An aluminium arm root turns between two aluminium cheeks on a folding drone, and the pair must not wear each other. Design the wear piece that goes on the root's top and bottom; it moves with the root.

Measure from the pin axis. The root is 54 mm high and the cheeks are 56.4 mm apart. A bush of 10 mm outside diameter stands 0.8 mm proud of each root face. The arm's centre line passes 34 mm to one side of the pin. The root's flat runs from 12 mm inboard to 41 mm outboard, and the cheeks end 35 mm outboard. From 12 mm off the pin towards the centre line, the flat is a pocket inside a rim, crossed by one rib 3 mm wide, 14 mm outboard.

The fork's base is a wall 12 mm inboard of the pin. The arm folds 134° away from its centre line's side, and nothing may touch that wall on the way. Thrust along the pin reaches 250 N. Grit and pesticide get in. We use 160,000 a year.

Two pieces of 1 mm make the root 56 mm high and leave 0.4 mm of play between the cheeks. Stainless 304 resists the pesticide and gives the aluminium cheek a hard, smooth partner. At 160,000 a year a compound die that blanks and pierces in one stroke pays, and keeps hole and outline in register. The outline isn't symmetrical, so either the top or the bottom shim turns the die's burr to its cheek: the blanks are tumbled until no burr is left.

The 10.1 mm hole fits over the proud end of the bush, which places the shim. The bush can't stop it from turning, so epoxy bonds it to the root, with its straight inboard edge parallel to the root's end. Both bonded faces, the shim's and the root's, are degreased and roughened first. A loose shim could swing into the fork's base. The bush stands 0.8 mm high, so it stays below the shim's face.

The outline is 42 × 43 mm and spreads the load from the pin towards the arm's centre line, where the root's rib backs it. Its long slanted edge lies 11.3 mm from the pin. At 134° of fold that edge stands parallel to the fork's base, 12 mm away, and clears it by 0.7 mm. A square corner there would strike the base. The corners beside the pin have a 7 mm radius.

CAD program (build123d, mm):

```python
"""Hinge shim. The origin is on the arm's centre line, 19 mm inboard of the pin; x points outboard, y toward the pin's side."""

from build123d import *

HINGE_AT = (19, 34)
BUSH_D = 10
SHIM_T = 1
SHIM_HOLE = BUSH_D + 0.1
SHIM_PLAN = [(10, 42, 7), (27, 42, 7), (52, 18, 3), (52, -1, 3), (10, -1, 3)]


def outline(points, radius=0):
    """A face through the points; a third number is that corner's own radius."""
    turn = sum(a[0] * b[1] - a[1] * b[0] for a, b in zip(points, points[1:] + points[:1]))
    with BuildSketch() as sketch:
        Polygon(*[p[:2] for p in (points if turn > 0 else points[::-1])], align=None)
        for x, y, *own in points:
            if r := (own[0] if own else radius):
                fillet(sketch.vertices().sort_by_distance((x, y, 0))[0], r)
    return sketch.sketch.face()


with BuildPart() as shim:
    extrude(outline(SHIM_PLAN), SHIM_T)
    with Locations(HINGE_AT):
        Hole(SHIM_HOLE / 2)

result = shim.part
```
